This cover closes the right side of a wafer pre-aligner's drive box and the joint between that box and the raised deck on it. Behind it sits a circuit board that service has to reach.

Datum: the middle of the box's right plane, at the mounting face; y runs rearward. The base plate's edge lies in the plane, 10 mm high. The top plate lies from 160 to 165 mm, 0.2 mm inside, its corners cut at 45°. The deck's wall stands on it 0.1 mm inside the plane, from y -108 to 4.8, under a lid whose underside is at 181.8 mm.

M4 threads wait in the plane at y 0, 20.5 and 152.5 mm up. The front and rear covers have wings at 45° that start at y ±131 and can hold this cover's ends; along each wing the first 8 mm is free before a post begins.

Hands and isopropanol are all it meets. Quantity: 300 a year.

Two threads in the middle can't hold a cover about 270 mm long at its ends, so the wings must. I bend each end 45° into a strip 7 mm long. It laps about 5 mm under the wing and stops some 2.5 mm before the post. The price is that the front cover must come off before this one, which then slides forward and outward at 45°, out from under the rear wing.

It is 1.2 mm DC01, laser-cut, bent, brushed and nickel-plated. The strips run only from 10.2 to 159.8 mm, because the corners of base and top plate fill the space below and above them. Between them the flat goes on: down to 7 mm, where it laps the base's edge by 3 mm, and up to 165 mm, where it hides the top plate's edge.

Beside the deck a cheek rises to 181 mm and covers the joint at the wall's foot. It ends 1.2 mm short of the deck at front and rear.

Brushing breaks the outer edges by 0.25 mm for the hands that lift it off.

The model, in OpenSCAD:

```openscad
// Right cover.

$fn = 96;
eps = 0.01;

SIDES = [1, -1];

CLEAR_4 = 4.5;  // clearance hole for M4
BASE_L = 320;
BASE_T = 10;
HALF_L = BASE_L / 2;
TOP_Z = 165;
CORNER = 29;
TOP_T = 5;  // the covers hide its edge
UNDER_TOP = TOP_Z - TOP_T;
SKIN = 1.2;
GAP = 0.2;
BRUSHED_EDGE = 0.25;  // brushing breaks the cut edges of covers and deck so far; drawn as a chamfer, on the side that a hand meets
SKIRT_Z = 7;
SKIRT_R = 2;
SIDE_SKIRT = 250;
SIDE_BROW = 256;
TUCK = 7;
COVER_SCREW_Z = [20.5, 152.5];
DECK_Y = [-108, 4.8];
DECK_R = 1;
CHEEK_TOP = 181;

knee = HALF_L - CORNER - SKIN / 2 * (1 + sqrt(2));
back = 1.5 * SKIN * tan(45 / 2);  // from the knee to where its bend starts
flange = TUCK - back;             // straight part of the tucked edge
bend = [-SKIN, knee - back];      // centre of the bend, whose inside radius is SKIN

function span(size, middle = 0) = [middle - size / 2, middle + size / 2];

// Everything within radius r of the bends, with tucked edges of the given length.
module within(r, length) {
    half = concat(
        [for (i = [0 : 12]) bend + r * [cos(i * 45 / 12), sin(i * 45 / 12)]],
        [bend + [r - length, r + length] / sqrt(2),
         bend + [-length, length] / sqrt(2)]
    );
    hull()
        for (side = SIDES)
            polygon([for (p = half) [p[0], side * p[1]]]);
}

// The sheet with both edges tucked in, its outer rim broken.
module folded(z) {
    height = z[1] - z[0];
    difference() {
        hull() {
            translate([0, 0, z[0] + BRUSHED_EDGE])
                linear_extrude(height - 2 * BRUSHED_EDGE)
                    within(2 * SKIN, flange - BRUSHED_EDGE);
            translate([0, 0, z[0]])
                linear_extrude(height)
                    within(2 * SKIN - BRUSHED_EDGE, flange);
        }
        translate([0, 0, z[0] - eps])
            linear_extrude(height + 2 * eps)
                within(SKIN, 2 * flange);
    }
}

module rectangle(u, v, radius = 0) {
    offset(r = radius)
        offset(delta = -radius)
            translate([u[0], v[0]])
                square([u[1] - u[0], v[1] - v[0]]);
}

// A flat piece of the skin, drawn in y, z, its outer rim broken.
module plate(y, z, radius = 0) {
    rotate([90, 0, 90])
        hull() {
            linear_extrude(SKIN - BRUSHED_EDGE)
                rectangle(y, z, radius);
            linear_extrude(SKIN)
                offset(delta = -BRUSHED_EDGE)
                    rectangle(y, z, radius);
        }
}

difference() {
    union() {
        folded([BASE_T + GAP, UNDER_TOP - GAP]);
        plate(span(SIDE_SKIRT), [SKIRT_Z, 2 * BASE_T], SKIRT_R);
        plate(span(SIDE_BROW), [COVER_SCREW_Z[1], TOP_Z]);
        // a cheek rises beside the deck
        plate([DECK_Y[0] + SKIN, DECK_Y[1] - SKIN], [COVER_SCREW_Z[1], CHEEK_TOP], DECK_R);
    }
    // Screw holes lie under their heads and stay as cut.
    for (z = COVER_SCREW_Z)
        translate([-eps, 0, z])
            rotate([0, 90, 0])
                cylinder(d = CLEAR_4, h = SKIN + 2 * eps);
}
```
